Above the top jet of a diffusion pump, stray oil vapour must be caught before it reaches the chamber. This part covers the jet and passes its heat to a water-cooled ring. Heights are from the ring's floor.

- Ring: floor with a 135 mm hole, flat out to 152 mm; three M3 studs on a 143 mm circle.
- Top jet: 69 mm across, lip at height 8, flat top at 42. A central 12 mm spigot reaches 55.5 and rises 2.8 mm when hot.
- Vapour leaves downward from under the jet's lip; no straight line may lead from the lip upward past this part.
- A spring, 16 mm outside, stands round the spigot and needs a centred seat at height 60. It pushes up with up to 30 N.
- Must come out through a 153 mm neck.
- Vacuum and hot oil vapour. 300 a year.

Heat has to travel from the crown down to the ring, so the part is spun from 1.5 mm copper and nickel-plated against the hot oil.

It is an upturned cup with a brim. The cup is 84 mm inside, which keeps its cold wall 7.5 mm clear of the hot jet all round. Its wall runs to the ring's floor, 8 mm below the jet's lip, so every line from the lip must first go down past the ring.

The brim is 151 mm across. It passes the neck, stays on the flat of the ring's floor and overlaps it by 8 mm all round, which is the path for the heat. Three 3.4 mm holes take the studs.

The middle of the crown is raised by 4 mm. That dimple centres the spring at height 60 and leaves 4.5 mm above the cold spigot, 1.7 mm when hot. Corner radii of 4.5 mm, three times the sheet, suit spinning.

CAD program (OpenSCAD, mm):

```openscad
// Cold cap, drawn upside down: the spring's seat is at z = 0 and the ring's floor at z = 60.
// Names in _Z are heights in the pump, where the ring's floor is at 438.

$fn = 180;

CROWN_Z = 468;
SPACER_H = 6;
CAP_T = 6;
SPRING_L = 18;
CAP_Z = CROWN_Z + SPACER_H;
SPRING_Z = CAP_Z + CAP_T;
BAFFLE_Z = 438;
HAT_R = 42;
HAT_T = 1.5;
BRIM_R = 75.5;
DIMPLE_R = 10;
DIMPLE_H = 4;
HAT_STUD_R = 71.5;
M3_CLEAR = 3.4;

HAT_Z = SPRING_Z + SPRING_L;
HAT_H = HAT_Z - BAFFLE_Z;
BEND_R = 4.5;
BEND_X = BEND_R * tan(45 / 2);  // from a corner of the dimple to the end of its bend
eps = 0.1;

function arc(centre, r, from, to, steps = 16) =
    [for (i = [0 : steps])
        let (a = from + (to - from) * i / steps)
        centre + r * [cos(a), sin(a)]];

function reverse(points) = [for (i = [len(points) - 1 : -1 : 0]) points[i]];

// The hat's line from the axis to the brim, a distance t below the mandrel.
function hat(t) = concat(
    [[0, -t]],
    arc([DIMPLE_R - BEND_X, BEND_R], BEND_R + t, -90, -45),
    arc([DIMPLE_R + DIMPLE_H + BEND_X, DIMPLE_H - BEND_R], BEND_R - t, 135, 90),
    arc([HAT_R - BEND_R, DIMPLE_H + BEND_R], BEND_R + t, -90, 0),
    arc([HAT_R + BEND_R, HAT_H - BEND_R], BEND_R - t, 180, 90),
    [[BRIM_R, HAT_H - t]]
);

// The section of a sheet that lies on a mandrel's line.
module spun_wall(thickness) {
    polygon(concat(hat(thickness), reverse(hat(0))));
}

difference() {
    rotate_extrude() spun_wall(HAT_T);
    for (a = [90, 210, 330])
        rotate([0, 0, a])
            translate([HAT_STUD_R, 0, HAT_H - HAT_T - eps])
                cylinder(d = M3_CLEAR, h = HAT_T + 2 * eps);
}
```
